Two battery packs, each 210 x 60 x 90 mm and 2.25 kg, stand side by side in the front of an uncrewed aircraft. They need a floor to be strapped to. Crews lift the packs out after every flight.

Datum: the fixed stop behind the packs, x forward, y from the centre plane. The packs reach from x 0 to 210 and y -60 to 60. The floor rests on two cross beams, 3 mm thick, at x 45 and 183, and is held by M3 screws at those stations, y ±65. It has to go in from above through an opening from x -26 to 227, 148 mm wide.

Two straps, 20 mm wide and 1.5 mm thick, go round both packs and the floor. In a 4.5 g pull-up the packs press down with 199 N. Mass counts. Air temperature runs from -10 to 45 °C. We build 20 a year.

A flat floor with slots is a laser job, and 3 mm plywood is light and stiff for it.

The outline is 211 x 146 mm, which passes the opening with 1 mm a side. Four 3.4 mm holes take the M3 screws. Four slots of 22 x 4 mm begin at the packs' flanks, so the straps pull straight down; they lie between the beams, at x 67 and 147, where a strap can pass underneath.

Six windows of 50 x 32 mm save mass. Between the beams, 138 mm apart, the packs' 0.95 N/mm bends the floor with at most 2.3 N m. Across two windows 82 mm of width is left, with a section modulus of 123 mm³, so the stress is about 18 MPa. Birch plywood bears several times that along the grain of its faces, but with three plies only about 10 MPa across it. So the face grain must run fore and aft, from beam to beam, and the cutting drawing has to say so.

The part in build123d (millimetres):

```python
"""Battery tray. The batteries are lowered onto it, pushed aft against the fixed stop and strapped down.

The stop lies at x = 365 here, and the tray's underside at z = 0.
"""

from typing import NamedTuple
from build123d import *

class Tray(NamedTuple):
    x0: float
    x1: float
    half: float
    z: float
    screw_x: tuple
    screw_y: float


PLY = 3
BATTERY, BATTERY_X, STRAP_X, STRAP = (210, 60, 90), 365, (432, 512), (20, 1.5)
BATTERY_TRAY = Tray(BATTERY_X + 1, 577, 73, 334, (410, 548), 65)
LEFT, RIGHT = SIDES = (1, -1)
SUBTRACT = Mode.SUBTRACT


def tray_outline(tray):
    with BuildSketch() as outline:
        with Locations((tray.x0, 0)):
            RectangleRounded(tray.x1 - tray.x0, 2 * tray.half, 5, align=(Align.MIN, Align.CENTER))
        with Locations([(x, s * tray.screw_y) for x in tray.screw_x for s in SIDES]):
            Circle(1.7, mode=SUBTRACT)
    return outline.sketch


with BuildPart() as tray:
    with BuildSketch():
        add(tray_outline(BATTERY_TRAY))
        with Locations([(x, s * (BATTERY[1] + 2)) for x in STRAP_X for s in SIDES]):
            Rectangle(STRAP[0] + 2, 4, mode=SUBTRACT)
        with Locations(((BATTERY_TRAY.x0 + BATTERY_TRAY.x1) / 2, 0)), GridLocations(66, 60, 3, 2):
            SlotOverall(50, 32, mode=SUBTRACT)
    extrude(amount=PLY)

result = tray.part
```
